Over a row of eight battery cells runs a bar that keeps them down through foam strips, pressing with about 15 N a cell, and carries a sensing board 58 mm wide. Measured from the row's middle and the top of the frame's ledges, the ledges begin at ±296.8 mm and are 22 mm deep, with M5 threads at ±310.3 mm, 15 mm either side of the centre line; the cells' tops are at height 11.1, their vents, 28 mm across the row and 16 mm along it, lie on the centre line at 73.7 mm pitch and must stay open upward, and live cable lugs begin 45 mm to each side. The board is screwed to six M3 bushes, 6 mm high, which are welded to the bar's top: on the centre line at ±73.7 mm, and 21.5 mm either side of it at ±287 mm. The frame stretches slightly as the cells swell, the room is dry, and 6,000 bars are made a year.

The bar is a bridge standing on the two ledges. It is S235, 2 mm thick, laser-cut, folded and powder coated. Its top is 24.5 mm above the ledges, which leaves 11.4 mm over the cells for the foam.

Eight windows of 28 × 30 mm uncover the vents and leave only 16 mm of sheet on each side. Eight cells push up with 120 N, which over 594 mm makes 120 × 594 / 8 = 8,900 N mm. Two flat strips of 16 × 2 mm have 21 mm³ and would yield at over 400 MPa. With edges folded down to a depth of 12 mm the section has about 140 mm³, and the stress falls to 63 MPa. The folded edges end only 1.4 mm above the cells' tops, so each wears a rubber U-profile that keeps the steel off the cells.

At 60 mm wide, the bar keeps 15 mm from the lugs. Its end legs stand 0.5 mm outside the ledges' inner edges. Each foot lies between two upturned cheeks and has two slots, 5.5 × 7.5 mm, which let the M5 screws shift 1.25 mm either way as the frame stretches.

CAD program (build123d, mm):

```python
"""Hold down bar. A channel over one row, open above each vent, with a foot between two cheeks at each end. Its top lies on z = 0."""

from build123d import *

SIDES = (-1, 1)
MEDIUM = 2
SOFT_BEND = 1
RELIEF = 1.5
NOTCH_R = 2
CLEAR = {3: 3.4, 4: 4.5, 5: 5.5, 6: 6.6, 8: 9}  # clearance holes by thread
CELL_T = 71.7
CELLS = 8
END_LINER = 3
PAD_GAP = 2
CELL_PITCH = CELL_T + PAD_GAP
ROW_L = CELLS * CELL_PITCH - PAD_GAP
BAY_L = ROW_L + 2 * END_LINER
FRAME_TOP = 196
LEDGE = 22
BAR_W, BAR_T, BAR_TOP, BAR_FLANGE, BAR_FLANGE_L = 60, MEDIUM, 220.5, 12, 584
BAR_SCREW_X, BAR_SCREW_OUT, BAR_SLOT = 15, 13.5, 7.5
BAR_PLAY, BAR_CHEEK, BAR_WINDOW, VENT_R = 0.5, (17, 10), (28, 30), 4  # a foot's cheeks fall from its heel to its toe


def bent(plane, corners, t, skin=0, bend=SOFT_BEND):
    """Section of sheet t thick along a middle line, bent square at each corner; skin thickens both faces."""
    points = [Vector(corner) for corner in corners]
    ways = [(b - a).normalized() for a, b in zip(points, points[1:])]
    lefts = [Vector(), *[Vector(-way.Y, way.X) * (t / 2 + skin) for way in ways], Vector()]
    faces = {side: [p + (a + b) * side for p, a, b in zip(points, lefts, lefts[1:])] for side in SIDES}
    with BuildSketch(plane) as section:
        Polygon(*faces[-1], *reversed(faces[1]), align=None)
        for side, face in faces.items():
            for corner, before, after in zip(face[1:], ways, ways[1:]):
                inner = before.cross(after).Z * side > 0
                fillet(section.vertices().sort_by_distance(corner)[0], bend * t - skin if inner else (bend + 1) * t + skin)
    return section.sketch


m, drop, zone = BAR_T / 2, BAR_TOP - FRAME_TOP, 2 * BAR_T
x, leg, toe = BAR_W / 2 - m, BAY_L / 2 + BAR_PLAY + m, BAY_L / 2 + LEDGE
heel, (high, low) = leg - m + zone + RELIEF, BAR_CHEEK
with BuildPart() as bar:
    extrude(bent(Plane.XZ.offset(-heel), [(-x, 0), (-x, m - drop), (x, m - drop), (x, 0)], BAR_T), toe - heel, dir=(0, 1, 0))
    with BuildSketch(Plane.YZ) as cheek:
        Polygon((heel, -drop), (toe, -drop), (toe, low - drop), (heel, high - drop), align=None)
        fillet(cheek.vertices().sort_by(Axis.Y)[2:], NOTCH_R)
    extrude(amount=BAR_W, both=True, mode=Mode.INTERSECT)
    mirror(about=Plane.XZ)
    profile = [(-toe, m - drop), (-leg, m - drop), (-leg, -m), (leg, -m), (leg, m - drop), (toe, m - drop)]
    extrude(bent(Plane.YZ, profile, BAR_T), BAR_W / 2 - zone, both=True)
    extrude(bent(Plane.XZ, [(-x, -BAR_FLANGE), (-x, -m), (x, -m), (x, -BAR_FLANGE)], BAR_T), BAR_FLANGE_L / 2, both=True)
    with BuildSketch():
        with GridLocations(0, CELL_PITCH, 1, CELLS):
            RectangleRounded(*BAR_WINDOW, VENT_R)
        with GridLocations(2 * BAR_SCREW_X, BAY_L + 2 * BAR_SCREW_OUT, 2, 2):
            SlotOverall(BAR_SLOT, CLEAR[5], rotation=90)  # the frame stretches as the cells swell
    extrude(amount=-drop, mode=Mode.SUBTRACT)

result = bar.part
```
